Both arms of a posable toy robot use the same link between shoulder and elbow, so 200,000 are needed a year. From the shoulder hinge's centre, with x outward, y back and z up, the hinge peg lies along y and tapers from 5.85 mm at the link's front face to 5.7 mm at its tip, in a shoulder with 11.5 mm of inside radius, faces for the link 6 mm apart plus a friction ring, a slot open from below up to 48 degrees above x, whose inner edge at x -4.5 stops the arm at 0 degrees, a pivot's head that comes out to x -4.65, and a stop 114 degrees above x; the elbow's stubs are 5.8 mm thick along x at z -23.5, between faces 9 mm apart plus a second ring. The forearm stops on the shank's rear flank when straight and on its front flank when bent, with edges that lie 4.6 mm from the stubs' axis and close in by 0.15 mm per mm toward the shoulder. The arm lifts sideways from 0 to 61 degrees and bends 90 degrees at the elbow, by hand and without grease, and a child may force it with 30 N at the hand, 55.5 mm from the hinge.

Two crossed hinges with no grease call for a plastic that slides well on the shells around it and is tough: acetal, injection moulded. Slides form the flanks and the elbow's bore. Both bores are 6 mm, free on their pins, because the rings give the friction.

The hinge end is a sector of 11.3 mm radius. It runs up to 53 degrees, 5 past the slot's edge, so the slot stays closed above the arm. After 61 degrees of lift its end meets the stop at 114.

Forced there, it carries 30 x 55.5 = 1,670 N mm. With 6.65 mm between rim and hub, the rim is pressed with 250 N on 6 x 1.4 mm, or 30 MPa, about half of what acetal yields at.

The sector is cored from both faces to a 2.4 mm web, and the shank is a channel. Cut only to y 0.2, the channel would have a floor 3.2 to 3.95 mm thick, which cools later than the rim of 1.4 mm and may sink. So it goes 1.2 mm deeper, to y -1, which leaves 2 to 2.75 mm. For the same reason it runs up to z -5.2, which leaves 2.2 mm under the hinge's bore; ending 1 mm lower, it would leave 3.2 mm there. The shank widens toward the elbow's knuckle, of 5.8 mm radius.

CAD program (FreeCAD, mm):

```python
"""Upper arm."""

import math
import FreeCAD as App
import Part
from FreeCAD import Vector

FRONT, REAR = -1, 1
RIB_SLOPE = math.tan(math.radians(0.7))  # draft of ribs and bosses
LEAD_IN = 0.3
GAP = 0.1  # between pieces that lie in one another
LINK_T, LINK_W, LINK_R, LINK_HUB_D, HINGE_D = 6, 9, 11.3, 8.6, 6
SLOT_END = 48
UPPER_ARM = 23.5
KNUCKLE_R = 5.8
LINK_FLANK = ((LINK_T / 2, -LINK_R - 1.5), (KNUCKLE_R - 1.2, -UPPER_ARM))  # the link widens to its knuckle


def toward(a, angle, far):
    return a[0] + far * math.cos(math.radians(angle)), a[1] + far * math.sin(math.radians(angle))


def spot(axis, station, a, b):
    """A point at a station on an axis, with its two other coordinates in their usual order."""
    return Vector(*{"x": (station, a, b), "y": (a, station, b), "z": (a, b, station)}[axis])


def post(axis, at, d, small, large, slope=RIB_SLOPE):
    """A boss or core pin: d across at the station small, and widening by its draft toward large."""
    start, way = spot(axis, small, *at), spot(axis, large - small, 0, 0)
    if not slope:
        return Part.makeCylinder(d / 2, way.Length, start, way)
    return Part.makeCone(d / 2, d / 2 + slope * way.Length, way.Length, start, way)


def hole(axis, at, d, start, end):
    return post(axis, at, d, start, end, 0)


def seat(axis, at, d, floor, *mouths):
    """A plain bore with a lead-in at each mouth."""
    way = math.copysign(1, mouths[0] - floor)
    cones = [post(axis, at, d - GAP, mouth - k * way * (LEAD_IN + GAP / 2), mouth + k * way * 0.02, 1) for mouth, k in zip(mouths, (1, -1))]
    return hole(axis, at, d, floor, mouths[0]).multiFuse(cones)


def link_bore(axis, at, d, length):
    return seat(axis, at, d, -length / 2, length / 2, -length / 2)


def prism(axis, points, start, end):
    """A polygon across an axis, extruded from one station to another."""
    corners = [spot(axis, start, a, b) for a, b in points]
    return Part.Face(Part.makePolygon(corners + corners[:1])).extrude(spot(axis, end - start, 0, 0))


def rounded_rectangle(y, z, width, height, r):
    """A wire across the y axis, centred on x = 0 and the given z."""
    arcs = []
    for i, (sx, sz) in enumerate(((1, 1), (-1, 1), (-1, -1), (1, -1))):
        centre = (sx * (width / 2 - r), z + sz * (height / 2 - r))
        arcs.append([spot("y", y, *toward(centre, 90 * i + turn, r)) for turn in (0, 45, 90)])
    edges = []
    for i, arc in enumerate(arcs):
        edges.append(Part.Arc(*arc).toShape())
        edges.append(Part.LineSegment(arc[2], arcs[(i + 1) % 4][0]).toShape())
    return Part.Wire(edges)


sector = post("y", (0, 0), 2 * LINK_R, -LINK_T / 2, LINK_T / 2, 0).common(
    prism("y", [(0, 0), (0, -20), (20, -20), (20, 20), toward((0, 0), SLOT_END + 5, 25)], -LINK_T / 2, LINK_T / 2))
hub = post("y", (0, 0), LINK_HUB_D, LINK_T / 2, -LINK_T / 2, 0)
neck_low = -LINK_HUB_D / 2 - 5.5
neck_top = LINK_W / 2 - 7 / math.tan(math.radians(86))
neck = prism("y", [(-LINK_W / 2, neck_low), (LINK_W / 2, neck_low), (neck_top, neck_low + 7), (-neck_top, neck_low + 7)], -LINK_T / 2, LINK_T / 2)
shank = prism("x", [(-LINK_T / 2, -9), *[(-y, z) for y, z in LINK_FLANK], *LINK_FLANK[::-1], (LINK_T / 2, -9)], -LINK_W / 2, LINK_W / 2)
knuckle = post("x", (0, -UPPER_ARM), 2 * KNUCKLE_R, -LINK_W / 2, LINK_W / 2, 0)
link = sector.multiFuse([hub, neck, shank, knuckle]).removeSplitter()

for side in (FRONT, REAR):  # the sector is cored from both faces
    near, far = side * 1.2, side * 7.2
    core = hole("y", (0, 0), 2 * (LINK_R - 1.4), near, far)
    core = core.common(prism("y", [(LINK_W / 2, -20), (20, -20), (20, 20), (15, 18), (LINK_W / 2, 3.7)], near, far))
    core = core.cut(hole("y", (0, 0), LINK_HUB_D + 1.2, near, far))
    link = link.cut(core)

# the shank is a channel, open behind on the left arm and in front on the right
widen = 6 * math.tan(math.radians(1))
channel = Part.makeLoft([
    rounded_rectangle(-1, -11.5, LINK_W - 4, 12.6, 0.8),
    rounded_rectangle(5, -11.5, LINK_W - 4 + 2 * widen, 12.6 + 2 * widen, 0.8 + widen),
], True, True)
link = link.cut(channel)

for bore in (link_bore("y", (0, 0), HINGE_D, LINK_T), link_bore("x", (0, -UPPER_ARM), HINGE_D, LINK_W)):
    link = link.cut(bore)

result = link.removeSplitter()
Part.show(result)
```
